A fingertip switches the drone on through this piece, which passes the push from the deck to a switch on the board below. Take the switch's axis and the board's top face as datum.

The switch has a head 2.4 mm square whose top is at 7.3 mm. It needs 1.6 N and travels 0.25 mm. The deck above has a round hole of 5.5 mm on the same axis. Its outer face is at 9.6 mm there and slopes down toward the tail by about 14 degrees; the deck is 0.9 mm thick. The part is put on the switch before the deck is fitted and must not fall out or be pulled out afterwards. It should end level with the deck and be recognisable by touch. Dry rooms; 200,000 a year.

The part must stay on the switch, move 0.25 mm freely and not come out through the deck. I mould it in ABS.

A square socket of 2.36 mm grips the 2.4 mm head and also keeps the button from turning, which matters because its top is cut at 14 degrees to follow the deck. The socket is 1.8 mm deep. A 2 mm core hole above it leaves at least 0.6 mm under the sloping top face.

The stem is about 5 mm across, so it has roughly 0.24 mm to the hole all round. A flange of 6.5 mm, 1 mm thick, cannot pass the 5.5 mm hole. It sits more than 1 mm below the deck, even at the low rear edge, so it never rubs. A groove 0.2 mm deep in the top can be felt.

The part in FreeCAD (millimetres):

```python
"""Power button.

z = 0 is its underside, 5.5 mm above the board's top face; +y points to the tail.
BUTTON_TOP, BUTTON_Z and FLIGHT_Z (the board's underside) are heights in the whole drone.
"""

import math
import FreeCAD as App
import Part
from FreeCAD import Vector

WALL = 1
DRAFT = 0.6
BUTTON_D = 5
BUTTON_TOP = 37.6
BUTTON_TILT = -14
BUTTON_FLANGE = 6.5
BOARD_T = 0.8
FLIGHT_Z = 27.2
SWITCH_H = 7.3
SWITCH_HEAD = 2.4


def block(x, y, z):
    return Part.makeBox(x[1] - x[0], y[1] - y[0], z[1] - z[0], Vector(x[0], y[0], z[0]))


def slot(length, width, y, z, height):
    """Upright slot along y, centred on (0, y), with its floor at z."""
    r = width / 2
    low, high = y - length / 2 + r, y + length / 2 - r
    outline = Part.Wire([
        Part.LineSegment(Vector(r, low, z), Vector(r, high, z)).toShape(),
        Part.Arc(Vector(r, high, z), Vector(0, high + r, z), Vector(-r, high, z)).toShape(),
        Part.LineSegment(Vector(-r, high, z), Vector(-r, low, z)).toShape(),
        Part.Arc(Vector(-r, low, z), Vector(0, low - r, z), Vector(r, low, z)).toShape(),
    ])
    return Part.Face(outline).extrude(Vector(0, 0, height))


BUTTON_Z = FLIGHT_Z + BOARD_T + SWITCH_H - 1.8

top = App.Placement(Vector(0, 0, BUTTON_TOP - BUTTON_Z), App.Rotation(Vector(1, 0, 0), BUTTON_TILT))

radius = (BUTTON_D + 0.1) / 2
button = Part.makeCone(radius, radius - 7 * math.tan(math.radians(DRAFT)), 7)
button = button.cut(block((-10, 10), (-10, 10), (0, 10)).transformed(top.toMatrix()))
button = button.fuse(Part.makeCylinder(BUTTON_FLANGE / 2, WALL)).removeSplitter()  # keeps it under the deck
button = button.cut(slot(2.4, 0.6, -1.1, -0.2, 1).transformed(top.toMatrix()))
half = (SWITCH_HEAD - 0.04) / 2  # presses on the switch's square head
button = button.cut(block((-half, half), (-half, half), (0, 1.8)))
button = button.cut(Part.makeCylinder(1, 3.2))

result = button
Part.show(result)
```
